- Lining between a metal clamp jaw and laboratory glass. It must not scratch, should grip dry or damp glass, and spread the pressure.
- The jaw's face, followed from its heel: 10 mm flat; a 20 degree bend away from the glass, of 1.5 mm radius; 1.6 mm flat; a 48 degree bend back towards it, of 4.5 mm radius; 10 mm flat; then a 27 degree curl of 31.5 mm radius.
- The face is 27 mm wide for the first 16.6 mm. Beyond that it is two fingers 5.5 mm wide, centred 10.75 mm to one side of the middle and 3.6 mm to the other. Fingers of an opposing jaw pass 1.7 mm away, so nothing may overhang.
- Two linings meet flat at the heels when the clamp is shut.
- Squeeze: usually up to 100 N, at worst 320 N.
- Wiped with water and ethanol. 40,000 a year.

Cork grips glass, gives a little under pressure and is cheap as sheet, so the pad is a flat blank cut on a steel-rule die. At 1.5 mm it cushions without making the jaw's vee vague, and it is thin enough to follow the bends.

The blank is about 40 mm long: a 27 mm wide palm with two fingers, all in one piece, so there is one part to place and glue. Its edges line up with the jaw's, and the fingers narrow to about 4.6 mm at their tips, so they stay clear of the opposing pair.

Cork cracks if it is bent sharply while cold, so the blank is shaped over a warm form before gluing. The bends have 3 mm radii on the glass side, and the fingertips curl at 30 mm. The first 10 mm stays flat, because there the two pads meet and stop the clamp.

The model, in FreeCAD:

```python
"""Pad, from the jaw's pivot: the heel is at x = 72, the glass lies toward -y, and z = 0 is the middle of the width."""

from math import copysign, cos, radians, sin, tan

import FreeCAD as App
import Part
from FreeCAD import Vector

PALM_X, PALM_H, FINGER_X, FINGER_W, HAND_DRAFT, PAD_T = 72, 27, 87.5, 5.5, 2, 1.5
PALM_FLANK, FINGER_FLANK = 20, 28  # palm and fingers meet in a vee, which sets tubes and necks upright
GRIP = [(10, PALM_FLANK, 3), (1.6, -PALM_FLANK - FINGER_FLANK, 3), (10, -27, 30)]  # the cork's face from heel to tip: a flat, then a turn and its radius
FINGER_Z = [(PALM_H - FINGER_W) / 2, -(PALM_H - FINGER_W) / 6]  # staggered and tapered: the two jaws interleave


def slope(angle):
    return tan(radians(angle))


def polar(radius, angle):
    return Vector(radius * cos(radians(angle)), radius * sin(radians(angle)), 0)


def slab(outline, height, draft):
    """An outline made solid: height thick at y = 0, with draft on both flanks."""
    solid = outline.translated(Vector(0, 0, -height)).extrude(Vector(0, 0, 2 * height))
    reach = 20
    low = height / 2 - reach * slope(draft)
    high = height / 2 + reach * slope(draft)
    section = Part.makePolygon([
        Vector(0, -reach, -low),
        Vector(0, reach, -high),
        Vector(0, reach, high),
        Vector(0, -reach, low),
        Vector(0, -reach, -low),
    ])
    return solid.common(Part.Face(section).extrude(Vector(200, 0, 0)))


def grip_line(depth):
    """From heel to tip, at this depth behind the cork's face: the edges and the two end points."""
    start = at = Vector(PALM_X, depth, 0)
    heading = 0
    edges = []
    for flat, turn, radius in GRIP:
        corner = at + polar(flat, heading)
        edges.append(Part.LineSegment(at, corner).toShape())
        arm = copysign(radius - copysign(depth, turn), turn)
        centre = corner + polar(arm, heading + 90)
        middle = centre - polar(arm, heading + turn / 2 + 90)
        at = centre - polar(arm, heading + turn + 90)
        edges.append(Part.Arc(corner, middle, at).toShape())
        heading += turn
    return edges, (start, at)


front, front_ends = grip_line(0)
back, back_ends = grip_line(PAD_T)
ends = [Part.LineSegment(a, b).toShape() for a, b in zip(front_ends, back_ends)]
plan = Part.Face(Part.Wire(Part.sortEdges(front + ends + back)[0]))

# everything on the finger side of the palm's end
beyond = Part.makeBox(50, 100, 100, Vector(0, -50, -50))
beyond.Placement = App.Placement(Vector(FINGER_X, 0, 0), App.Rotation(Vector(0, 0, 1), -FINGER_FLANK))

palm = slab(plan, PALM_H, HAND_DRAFT).cut(beyond)
finger = slab(plan, FINGER_W, HAND_DRAFT).common(beyond)
part = palm.multiFuse([finger.translated(Vector(0, 0, z)) for z in FINGER_Z])

result = part.removeSplitter()
Part.show(result)
```
